The front bumper of a 7.2 kg robotic mower takes knocks at 0.37 m/s and passes them to the body. Sizes in mm: x forward, y from the centre line, z up from the lawn.

- Body waist, each side: (397, 0), (396, 40), (392, 78), (384, 111), (373, 137), (353, 160), (325, 173), (290, 177), then straight back. The body's lip stands 4 outside it; finish flush.
- Body edge above and behind: z 101 back to x 300, then through (249, 72) to (240, 37), with corners R30 and R14.
- Screw seats on the body, facing down: (255, ±165, 122) and (372, ±77, 142), for 4.2 × 16 tapping screws with 8 mm heads.
- Body ribs behind the bumper, on each side at the five waist points from (392, 78) to (325, 173), end about 0.5 outside the waist, down to z 95.
- Casters sweep 63 around (295, ±98), up to z 84; the body shifts 5.
- Grass 55 high passes upright under the middle 220.
- Sun and rain; 20,000 a year.

A knock carries ½ × 7.2 × 0.37² = 0.5 J. I mould a 3 mm skin in ASA, which is tough and keeps its colour in the sun. The skin follows the waist 4 mm outside it and leaves a 0.3 mm seam to the body. Its inner face lies close to the body's ribs, so they back it in a knock. Between the front two, 156 mm apart, it has no rib behind it, and the comb's floor stiffens it.

The screw seats are high up, so four posts, each 67 mm long, rise to them. They are hollow from below, which keeps their walls thin and lets the screws be driven from underneath. Their feet stay outside the casters' sweep, even with the body pushed 5 mm aside.

The sides end about 55 mm above the lawn. In the middle the edge is cut up to 75 mm, and a comb of eleven teeth at 19.3 mm hangs from a 2.5 mm floor. The tips stop at 61 mm, clear of 55 mm grass. The teeth are hollow, with walls of 2.2 to 2.9 mm, to avoid sink marks on the face.

The part in CadQuery (millimetres):

```python
"""Bumper."""

import math
import cadquery as cq

SIDES = (1, -1)  # left, right
DRAFT = 1  # degrees on moulded walls
PIN_DRAFT = 0.6  # degrees on bosses, ribs and bores
SEAM = 0.3  # gap between outer panels


def tan(degrees):
    return math.tan(math.radians(degrees))


def pair(*places):
    """Each place on the left, and its mirror image on the right."""
    return [(p[0], side * p[1], *p[2:]) for p in places for side in SIDES]


def peg(d, z0, z1, at=(0, 0)):
    """A boss or core pin, d across at z0, that narrows toward z1."""
    height = z1 - z0
    return cq.Solid.makeCone(d / 2, d / 2 - height * tan(PIN_DRAFT), height, cq.Vector(at[0], at[1], z0), cq.Vector(0, 0, 1))


def outline(corners, inset=0, radius=0, plane="XY", offset=0):
    """A polygon (anticlockwise) moved inward by inset; a third number of a corner is its own radius."""
    ends = []
    for a, b, c in zip(corners[-1:] + corners, corners, corners[1:] + corners[:1]):
        u, v = (cq.Vector(p[1] - q[1], q[0] - p[0]).normalized() for p, q in ((a, b), (b, c)))
        point = cq.Vector(b[0], b[1]) + (u + v) * (inset / (1 + u.dot(v)))
        turn = math.copysign(1, u.cross(v).z)
        r = b[2] if len(b) > 2 else radius
        r = r and max(r - turn * inset, 0.3)
        centre = point + (u + v) * (turn * r / (1 + u.dot(v)))
        ends.append([centre - n * (turn * r) for n in (u, (u + v).normalized(), v)])
    sketch = cq.Workplane(plane).workplane(offset=offset).moveTo(ends[0][0].x, ends[0][0].y)
    for this, following in zip(ends, ends[1:] + ends[:1]):
        if (this[0] - this[2]).Length > 1e-6:
            sketch = sketch.threePointArc((this[1].x, this[1].y), (this[2].x, this[2].y))
        sketch = sketch.lineTo(following[0].x, following[0].y)
    return sketch.close()


def stack(corners, *levels, radius=0, plane="XY"):
    """A drafted body over a polygon, through levels of (height, inset)."""
    wires = [outline(corners, inset, radius, plane, z).val() for z, inset in levels]
    return cq.Workplane(obj=cq.Solid.makeLoft(wires, True))


def pad(corners, z0, z1, inset=0, radius=0, draft=DRAFT):
    """A body over a polygon at z0 that narrows toward z1 by its draft."""
    return stack(corners, (z0, inset), (z1, inset + abs(z1 - z0) * tan(draft)), radius=radius)


def oblong(length, width, at=(0, 0)):
    return [(at[0] + i * length / 2, at[1] + j * width / 2) for i, j in ((1, -1), (1, 1), (-1, 1), (-1, -1))]


def across(corners, half=260, inset=0, radius=0):
    """A side view (x, z), drawn right through the mower."""
    return outline(corners, inset, radius, "XZ").extrude(half, both=True)


def steps(points):
    pace = [0]
    for a, b in zip(points, points[1:]):
        pace.append(pace[-1] + math.dist(a, b))
    return pace


CLEAR = 4.6
SHELL_WALL = 3
WAIST_Z = 111
BAND_Z = 130
SHELF_Z = 174
WAIST = [(397, 0), (396, 40), (392, 78), (384, 111), (373, 137), (353, 160), (325, 173), (290, 177), (240, 177), (170, 177), (90, 177)]
BAND_FOOT = [(396, 0), (395, 40), (391, 78), (383, 110), (372, 136), (352, 159), (324, 172), (290, 175), (240, 174), (170, 172), (90, 169)]
BAND_TOP = [(378, 0), (377, 34), (373, 66), (366, 93), (355, 114), (337, 133), (313, 145), (283, 149), (238, 148), (170, 145), (90, 143)]
BEAD = 4  # the lip above the bumper
BUMPER_Z = 101
BUMPER_TOP = [(460, 0), (460, BUMPER_Z), (300, BUMPER_Z, 30), (249, 72, 14), (240, 37), (240, 0)]
CREASE_DROP = [(302, 86), (288, 78), (274, 67), (266, 55), (255, 43), (236, 41)]
BUMPER_FOOT = [(460, 0), (460, 55), (252, 55), (236, 52), (236, 0)]
COMB_Z, COMB_REACH = 75, 14
COMB = [(-126, 47), (126, 47), (121, 60), (110, COMB_Z, 10), (-110, COMB_Z, 10), (-121, 60)]
TEETH, TOOTH_PITCH, TOOTH_Z = 11, 19.3, 61
BUMPER_POST = 67  # long
BUMPER_SCREWS = pair((255, 165, BUMPER_FOOT[1][1]), (372, 77, COMB_Z))  # z: the foot of the post, clear of the caster's swing wherever the shell floats


def normals(plan):
    """Inward directions at the points of a left half that starts on the centre line."""
    points = [cq.Vector(x, y) for x, y in plan]
    ends = [cq.Vector(plan[1][0], -plan[1][1]), *points, points[-1] * 2 - points[-2]]
    ways = [(b - a).normalized() * (c - b).Length + (c - b).normalized() * (b - a).Length for a, b, c in zip(ends, ends[1:], ends[2:])]
    return [cq.Vector(-w.y, w.x).normalized() for w in ways]


def moved(plan, inset, z):
    """A ring moved inward; inset and z are numbers, or one for each point."""
    each = lambda v: v if isinstance(v, list) else [v] * len(plan)
    return [cq.Vector(p[0], p[1], h) + n * d for p, n, d, h in zip(plan, normals(plan), each(inset), each(z))]


def bows(rings, pace):
    """A body through curves round the nose, each given by its left half and closed across its back."""
    wires = []
    for left in rings:
        points = [cq.Vector(p.x, -p.y, p.z) for p in left[:0:-1]] + left
        bow = cq.Edge.makeSpline(points, parameters=[-t for t in pace[:0:-1]] + pace)
        wires.append(cq.Wire.assembleEdges([bow, cq.Edge.makeLine(points[-1], points[0])]))
    return cq.Workplane(obj=cq.Solid.makeLoft(wires, True))


def hull(wall=0):
    """Nose and flanks, with wall taken off."""
    low, high = 27, 199
    slope = [math.hypot(1, math.dist(a, b) / (SHELF_Z - BAND_Z)) * wall for a, b in zip(BAND_FOOT, BAND_TOP)]
    t = (high - BAND_Z) / (SHELF_Z - BAND_Z)
    top = [(p[0] + (q[0] - p[0]) * t, p[1] + (q[1] - p[1]) * t) for p, q in zip(BAND_FOOT, BAND_TOP)]
    return bows([moved(WAIST, wall - (WAIST_Z - low) * tan(2), low), moved(WAIST, wall, WAIST_Z), moved(BAND_FOOT, slope, BAND_Z), moved(top, slope, high)], steps(WAIST))


def nose_plan(drop):
    """The waist, with closer points where an edge along it drops at the bumper's ends; and that edge's heights."""
    return WAIST[:7] + [(313, 175)] + [(x, WAIST[7][1]) for x, _ in drop], [drop[0][1]] * 8 + [z for _, z in drop]


def from_front(corners, inset=0, back=350):
    """A front view (y, z), drawn through the nose with a little draft."""
    return stack(corners, (back, inset + (395 - back) * tan(DRAFT)), (460, inset - 65 * tan(DRAFT)), plane="YZ")


def bumper_form(wall=0):
    plan, crease = nose_plan(CREASE_DROP)
    crease = [z + 0.3 * wall for z in crease]
    lean = lambda zs, d: [d + wall + (BUMPER_Z - z) * tan(DRAFT) for z in zs]
    under = [z - 4 for z in crease]
    return bows([moved(plan, wall + 9, 27), moved(plan, lean(under, 2.5 - BEAD), under), moved(plan, lean(crease, -BEAD), crease), moved(plan, wall - BEAD - 0.2, WAIST_Z)], steps(plan))


def comb_teeth(wall=0):
    teeth = []
    for k in range(TEETH):
        y = (k - TEETH // 2) * TOOTH_PITCH
        front = WAIST[0][0] - 0.8 - y * y / 1000
        root = outline(oblong(12.5, 10, (front - 6.25, y)), wall, 2.5, offset=COMB_Z + 0.5 + 2 * wall)
        tip = outline(oblong(7, 6, (front - 7.5, y)), wall, 2.5, offset=TOOTH_Z + wall)
        teeth.append(cq.Solid.makeLoft([root.val(), tip.val()], True))
    return cq.Workplane().newObject(teeth)


def bumper_bores():
    return cq.Workplane().newObject([peg(10, z - 1, z + BUMPER_POST - SHELL_WALL, (x, y)) for x, y, z in BUMPER_SCREWS])


bumper = (
    bumper_form()
    .cut(bumper_form(SHELL_WALL))
    .intersect(across(BUMPER_TOP, inset=SEAM))
    .cut(across(BUMPER_FOOT))
    .cut(from_front(COMB))
)

# the comb's floor
floor = pad(oblong(60, 204, (390, 0)), COMB_Z, COMB_Z + 2.5).intersect(bumper_form(1.5)).cut(hull(COMB_REACH + 2))
bumper = bumper.union(floor)

# posts
inside = bumper_form(1.4)
for x, y, z in BUMPER_SCREWS:
    reach = (0, math.copysign(7, y)) if z < COMB_Z else (7, 0)
    foot = pad(oblong(17 + 2 * abs(reach[0]), 17 + 2 * abs(reach[1]), (x + reach[0], y + reach[1])), z, z + 2.6, radius=8)
    bumper = bumper.union(foot.intersect(inside))
    bumper = bumper.union(cq.Workplane(obj=peg(14.6, z, z + BUMPER_POST, (x, y))))

bumper = bumper.union(comb_teeth()).cut(comb_teeth(2)).cut(bumper_bores())
for x, y, z in BUMPER_SCREWS:
    bumper = bumper.cut(cq.Workplane(origin=(x, y, z + BUMPER_POST - 5)).circle(CLEAR / 2).extrude(5))

result = bumper
```
